A belt drives the beater of a combat robot. This pulley sits on the beater's shaft and must let the belt slip when the beater hits something, so that the motor is spared.
- Shaft: hexagon, 12.7 mm across flats.
- Axial room: 14.4 mm from the end carrier to the bearing, with 0.1 mm of play wanted. The bearing's inner ring is 19 mm outside; its fixed outer ring starts at 19.2 mm.
- Belt: HTD 5M, 9 mm wide, 3.7 mm thick over its teeth, centred 7 mm from the carrier, with 100 N in each run.
- Motor pulley: 14 teeth, 27,750 rpm. The beater should turn at about 10,800 rpm.
- Slip above the motor's 2.2 N m at this shaft, but well below a hit.
- One a year; belts wear and are replaced.

Teeth would pass every hit to the motor, so the pulley is a smooth drum and the belt rides on the tips of its teeth. With a 52 mm drum the belt's pitch line runs at a radius of 28.5 mm, against 11.1 mm at the motor. The ratio is 2.56, which gives 10,800 rpm. At a friction of about 0.3 the belt slips near 2.6 N m, just above what the motor can give.

The drum's face is 10 mm wide for the 9 mm belt. Flanges 2 mm thick stand 5 mm above it, higher than the belt, and keep it on while it slips.

It is turned from 6061 and broached for the hexagon. Anodising gives the drum a hard skin against the rubbing belt. A boss of 18 mm diameter, only 0.3 mm high, meets the bearing's inner ring alone and brings the length to 14.3 mm.

The part in FreeCAD (millimetres):

```python
"""Beater pulley. z = 0 lies on the end carrier, and the boss on the bearing's inner ring."""

import math

import FreeCAD as App
import Part
from FreeCAD import Vector

HEX = 12.7  # 1/2 in hexagon shafting
HEX_BORE = HEX + 0.1
LEAD_IN = 0.4
RAIL_X = 105
BAR_L = 178
HEX_FLANGE_T = 1.6
END_PLAY = 0.1
SIDE_ROOM = RAIL_X - HEX_FLANGE_T - END_PLAY - BAR_L / 2
BOSS_D = 18
SLIP_D, SLIP_FACE, SLIP_FLANGE_D, SLIP_FLANGE = 52, 10, 62, 2
SLIP_W = SLIP_FACE + 2 * SLIP_FLANGE


def hexagon(flats, z):
    radius = flats / 2 / math.cos(math.pi / 6)
    points = [
        Vector(radius * math.cos(i * math.pi / 3), radius * math.sin(i * math.pi / 3), z)
        for i in range(6)
    ]
    return Part.Face(Part.makePolygon(points + points[:1]))


def hex_hole(flats, start, length):
    return hexagon(flats, start).extrude(Vector(0, 0, length))


def tube(outside, inside, start, length):
    shape = Part.makeCylinder(outside / 2, length, Vector(0, 0, start))
    if inside:
        shape = shape.cut(Part.makeCylinder(inside / 2, length, Vector(0, 0, start)))
    return shape


def bush(outside, inside, length, edge):
    part = tube(outside, inside, 0, length)
    rims = [
        e for e in part.Edges
        if isinstance(e.Curve, Part.Circle) and abs(e.Curve.Radius - outside / 2) < 1e-6
    ]
    return part.makeChamfer(edge, rims)


part = bush(SLIP_FLANGE_D, 0, SLIP_W, LEAD_IN)
part = part.cut(tube(SLIP_FLANGE_D, SLIP_D, SLIP_FLANGE, SLIP_FACE))
part = part.fuse(tube(BOSS_D, 0, SLIP_W, SIDE_ROOM - SLIP_W)).removeSplitter()
part = part.cut(hex_hole(HEX_BORE, 0, SIDE_ROOM))

result = part.removeSplitter()
Part.show(result)
```
